Carry the inner ends of two brush halves that turn on one line under a pool cleaner's deck. Owners pull the brush off to cut away hair, so this piece must come out downward by hand, at 10 to 25 N, and push back in.

Datum: the brush axis, with x along it from the middle, y fore and aft, z up.
- The halves' end faces stand 5 apart. Each has a bore of 10.4, 14.5 deep, narrowing 0.6 degrees a side. The brush is 51 across without its fins.
- The deck is 3 thick with its underside at z 47.5. It has three slots, each 4 wide in x: one 14.4 long in the middle, and two 4.4 long centred on y -13.9 and 13.9.
- Load: about 3 N from bent fins in any direction, plus 0.25 kg of brush.
- 100 rpm, wet, with sand. 40,000 a year.

Acetal suits both jobs here: it runs wet against plastic, and it springs. One moulding, parted in its middle plane, makes bearing pins and clips together.

The plate is 3.6 thick, which leaves 0.7 to each brush half. A pin 10 across and 13 long stands on each side with 0.2 of clearance all round, and is cored to keep its wall thin. A 14 wide tenon in the middle slot takes the fore-and-aft load. But this acts 47.5 under the deck, so it also tilts the piece about one of its shoulders, 10.2 from the middle, and pulls on the clip across from it, 26.3 away: by 3 x 47.5 / 26.3 = 5.4 N, and 1 N more from the brush's weight.

Each clip arm is 3.2 thick and about 26 long from its root to the barb, which overlaps the deck by 0.8. Bending it that far takes 3 x 2600 x 9.8 x 0.8 / 26³ = 3.5 N. The barb's sloping underside turns a pull into that bending, at about three times the force. Two clips should let go at about 21 N.

The tilting load sets the arms' length. The tenon's play of 0.2 leaves the loaded barb an overlap of 0.6, so that clip lets go at 3 x 3.5 x 0.6 / 0.8 = 7.9 N, above the 6.4 N that it must hold. If the slits beside the arms ran down to the plate's round edge, the arms would be about 29 long, bend at 2.5 N and let go at 3 x 2.5 x 0.6 / 0.8 = 5.6 N, and the load could pull one clip loose. So the slits end at z 25. The 7.9 N and the 21 N both hang on friction, and the second is close to the limit of 25 N, so the clips are to be tested wet: with clean slots, where they hold least, and with sand in the slots.

The part in CadQuery (millimetres):

```python
"""Brush support."""

from math import radians, tan
import cadquery as cq

RIB_DRAFT = 0.6
WALL = 3
BRUSH_R = 44.5
SLEEVE_D = 51
BRUSH_PRESS = 1  # the fins reach this far past the tracks: floor or wall always bends a row, by up to 6 at the tips, which takes 3 N in TPE of 60 Shore A
BRUSH_Z = BRUSH_R - BRUSH_PRESS
SUPPORT_THICK, SUPPORT_PIN, TENON, CLIP_AT, CLIP_THICK, BARB = 3.6, (10, 13), 14, 16, 3.2, 0.9
CLIP_ROOT = 25  # the slits beside the clips' arms end this far above the brush's axis: longer arms would let the tilting load pull one clip loose
HOOD_Z = 91


def pin(d, z0, z1, draft=RIB_DRAFT):
    """A round solid of diameter d at z0 that narrows toward z1."""
    high = abs(z1 - z0)
    way = 1 if z1 > z0 else -1
    return cq.Workplane(obj=cq.Solid.makeCone(d / 2, d / 2 - high * tan(radians(draft)), high, cq.Vector(0, 0, z0), cq.Vector(0, 0, way)))


def make_brush_support():
    """Carries both inner ends. The halves are turned by hand, against gearmotors that don't lock, until the slots in their outer ends, which take the drive's tongues, point upward.
    Then the whole brush pulls down and out: the ramps of the two clips let go at about 21 N. x is the product's y, y is up."""
    hood, half = HOOD_Z - BRUSH_Z, SUPPORT_THICK / 2
    catch, slit = hood + WALL + 0.1, CLIP_AT - CLIP_THICK - 2.6

    support = cq.Workplane("XY").circle(SLEEVE_D / 2 + 0.5).extrude(half, both=True)
    roots = (
        cq.Workplane("XY")
        .center(0, CLIP_ROOT / 2)
        .rect(2 * CLIP_AT - CLIP_THICK, CLIP_ROOT)  # joins the arms up to their roots
        .extrude(half, both=True)
    )
    tenon = (
        cq.Workplane("XY")
        .polyline([(-slit, 0), (slit, 0), (slit, hood), (TENON / 2, hood), (TENON / 2, hood + 5), (TENON / 2 - 1, hood + 7), (1 - TENON / 2, hood + 7), (-TENON / 2, hood + 5), (-TENON / 2, hood), (-slit, hood)])
        .close()
        .extrude(half, both=True)
    )
    clip = (
        cq.Workplane("XY")
        .polyline([(CLIP_AT - CLIP_THICK, 0), (CLIP_AT, 0), (CLIP_AT, catch - 0.1), (CLIP_AT + BARB, catch + 0.4), (CLIP_AT + BARB, catch + 1.2), (CLIP_AT - 1, catch + 5.5), (CLIP_AT - CLIP_THICK, catch + 5.5)])
        .close()
        .extrude(half, both=True)
    )
    support = support.union(roots).union(tenon).union(clip).union(clip.mirror("YZ"))

    for way in (1, -1):
        support = support.union(pin(SUPPORT_PIN[0], way * half, way * (half + SUPPORT_PIN[1])))
    support = support.faces("<Z or >Z").edges().chamfer(0.6)
    for way in (1, -1):
        support = support.cut(pin(SUPPORT_PIN[0] - 4.6, way * (half + SUPPORT_PIN[1]), way * 1.2))
    return support


result = make_brush_support()
```
